In a clockwork toy, the winding shaft must turn freely one way past the main wheel, and drive it the other way. This piece links the two. Distances are from the wheel's flat face, radii from the common axis.

- The shaft has a 3.2 mm square, its corners turned down to 4.3 mm across, on which the piece sits without play, 0.05 mm off the wheel.
- The plastic wheel's web is 1.2 mm thick, with six slots at radius 5.7 mm, each 3.6 mm along the circle and 2.2 mm radially.
- A bush, 6.8 mm across, holds the piece down from the other side.
- Another gear turns 1.5 mm off the wheel's face, so all movement stays below that. A pinion limits the radius to 10 mm.
- Drive torque: 60 N mm.
- Winding: six turns each time, by hand, clockwise seen from the bush's side, with little added effort.
- Light oil, indoors. 20,000 a year.

There is 1.5 mm of height, which rules out separate pawls with pins and springs. I cut the pawls out of a single disc of spring steel, 0.3 mm thick and 15.6 mm across, and let them be their own springs.

Two pawls lie opposite each other on a radius of 5.4 mm, so the disc is pushed evenly. Each is 1.4 mm wide and follows the circle for 70°, which gives it length to flex. The last 2.2 mm is bent down by 17° and dips about 0.7 mm into the wheel's slots. In driving, each tip pushes with 60/(2 × 5.4) = 5.6 N.

In winding, the tips ride up on the wheel's face. That bends the pawls to roughly 800 MPa, which soft steel wouldn't survive. They rise by less than the room under the next gear.

The square hole is 0.03 mm smaller than the shaft's, for a press fit. Outside the cut-outs nearly 0.5 mm of rim remains and holds the disc together.

The model, in CadQuery:

```python
"""Ratchet. Spring disc, pressed on the shaft's square: two pawls whose tips dip into the main wheel's slots.
z = 0 is the disc's underside, 0.05 mm off the wheel's face, and z points away from the wheel."""

import math
import cadquery as cq

drive_square, drive_r = 3.2, 0.25  # the shaft's square; the corner radius of the hole
ratchet_d, ratchet_t, pawl_r, pawl_w, pawl_arc, pawl_gap, pawl_tip, pawl_dip = 15.6, 0.3, 5.4, 1.4, 70, 0.5, 2.2, 17
ratchet_grip = 0.03


def polar(r, angle):
    """Point at a radius and an angle in degrees."""
    a = math.radians(angle)
    return (r * math.cos(a), r * math.sin(a))


def flange(width, length, r, t, angle):
    """A bend that starts at an edge, and the flat beyond it. It runs on along y and folds toward -z."""
    a = math.radians(angle)
    dy, dz = length * math.cos(a), -length * math.sin(a)

    def on_bend(radius, part=1.0):
        return (radius * math.sin(part * a), radius * math.cos(part * a) - r)

    inner, outer = on_bend(r), on_bend(r + t)
    return (
        cq.Workplane("YZ")
        .moveTo(0, 0)
        .threePointArc(on_bend(r, 0.5), inner)
        .lineTo(inner[0] + dy, inner[1] + dz)
        .lineTo(outer[0] + dy, outer[1] + dz)
        .lineTo(*outer)
        .threePointArc(on_bend(r + t, 0.5), (0, t))
        .close()
        .extrude(width / 2, both=True)
    )


# the gap around a pawl, which stays joined to the disc at the arc's start
pawl_in, pawl_out = pawl_r - pawl_w / 2, pawl_r + pawl_w / 2
gap_in, gap_out = pawl_in - pawl_gap, pawl_out + pawl_gap
gap_end = pawl_tip + 2 * pawl_gap
slot = (
    cq.Workplane("XY")
    .moveTo(*polar(gap_in, -pawl_arc))
    .threePointArc(polar(gap_in, -pawl_arc / 2), (gap_in, 0))
    .lineTo(gap_in, gap_end)
    .lineTo(gap_out, gap_end)
    .lineTo(gap_out, 0)
    .threePointArc(polar(gap_out, -pawl_arc / 2), polar(gap_out, -pawl_arc))
    .lineTo(*polar(pawl_out, -pawl_arc))
    .threePointArc(polar(pawl_out, -pawl_arc / 2), (pawl_out, 0))
    .lineTo(pawl_in, 0)
    .threePointArc(polar(pawl_in, -pawl_arc / 2), polar(pawl_in, -pawl_arc))
    .close()
    .extrude(ratchet_t)
)
tip = flange(pawl_w, pawl_tip, r=5 * ratchet_t, t=ratchet_t, angle=pawl_dip).translate((pawl_r, 0, 0))

square = (
    cq.Workplane("XY")
    .rect(drive_square - ratchet_grip, drive_square - ratchet_grip)
    .extrude(ratchet_t)
    .edges("|Z")
    .fillet(drive_r)
)

ratchet = cq.Workplane("XY").circle(ratchet_d / 2).extrude(ratchet_t).cut(square)
for turn in (0, 180):
    ratchet = ratchet.cut(slot.rotate((0, 0, 0), (0, 0, 1), turn))
for turn in (0, 180):
    ratchet = ratchet.union(tip.rotate((0, 0, 0), (0, 0, 1), turn))

result = ratchet
```
